A leaning porcelain bushing on an oil-filled transformer needs a seat that is fixed for good, oil-tight, on top of a steel pipe socket 168 mm outside and 158 mm inside. All about the bushing's axis, the seat takes the porcelain's 86 mm foot in a standard 90 mm hole, a flat gasket up to 116 mm across, a clamp ring of 170 mm that stands on the seat, and six M10 weld studs on a 140 mm circle, two of them 30 degrees either side of the uphill line. Air and gas gather on the uphill side, both under the seat in the socket's corner and in the gap round the porcelain, and must be let out by one M6 screw, 10 mm long with a captive seal, that can be reached from outside; 40 seats a year are wanted.

Two pockets have to drain through one screw, so the vent runs inside the plate. A 5 mm drilling goes in from the rim on the uphill side and breaks into the 90 mm hole, at the gap round the porcelain. A second 5 mm drilling comes up from the underside, 73 mm from the axis, just inside the socket's wall, and joins the first.

The thread ends 76 mm from the axis and the screw's tip stops at 79 mm, so the screw doesn't block the crossing. A spot face on the rim gives its seal a flat. The line of the vent lies midway between two studs, away from their welds.

The plate is 12 mm thick, which leaves 3 mm of steel above and below the M6 thread. Its 180 mm diameter carries the clamp ring and overhangs the socket by 6 mm for the weld.

It is cut from S235 plate, tumbled, and painted after welding with gasket face and thread masked.

The model, in CadQuery:

```python
"""Neutral seat. On its uphill side one screw vents the socket's corner and the gap round the porcelain"""

import cadquery as cq

SMALL_HOLE = 90
CAP_VENT = 6
CAP_VENT_SEAT = 14
VENT_DRILL, VENT_THREAD_L = 5, 13  # diameter of the drilling behind the vent screw, and depth of the thread from the spot face
SMALL_SEAT_D = 180
SMALL_SEAT_T = 12
SOCKET_VENT_R = 73

SEAT_VENT = cq.Plane(
    origin=(-(SMALL_SEAT_D / 2 - 1), 0, SMALL_SEAT_T / 2), xDir=(0, -1, 0), normal=(-1, 0, 0)
)


def vent_hole(part, place, length):
    """A drilling, spot-faced and tapped for a vent screw at this place of the part at hand."""
    return (
        part.cut(cq.Workplane(place).circle(CAP_VENT_SEAT / 2).extrude(CAP_VENT))
        .cut(cq.Workplane(place).circle(CAP_VENT / 2).extrude(-VENT_THREAD_L))
        .cut(cq.Workplane(place).circle(VENT_DRILL / 2).extrude(-length))
    )


def make_bushing_seat():
    return (
        cq.Workplane("XY")
        .circle(SMALL_SEAT_D / 2)
        .circle(SMALL_HOLE / 2)
        .extrude(SMALL_SEAT_T)
    )


part = vent_hole(make_bushing_seat(), SEAT_VENT, SMALL_SEAT_D / 2)
result = part.cut(
    cq.Workplane("XY")
    .center(-SOCKET_VENT_R, 0)
    .circle(VENT_DRILL / 2)
    .extrude(SMALL_SEAT_T / 2)
)
```
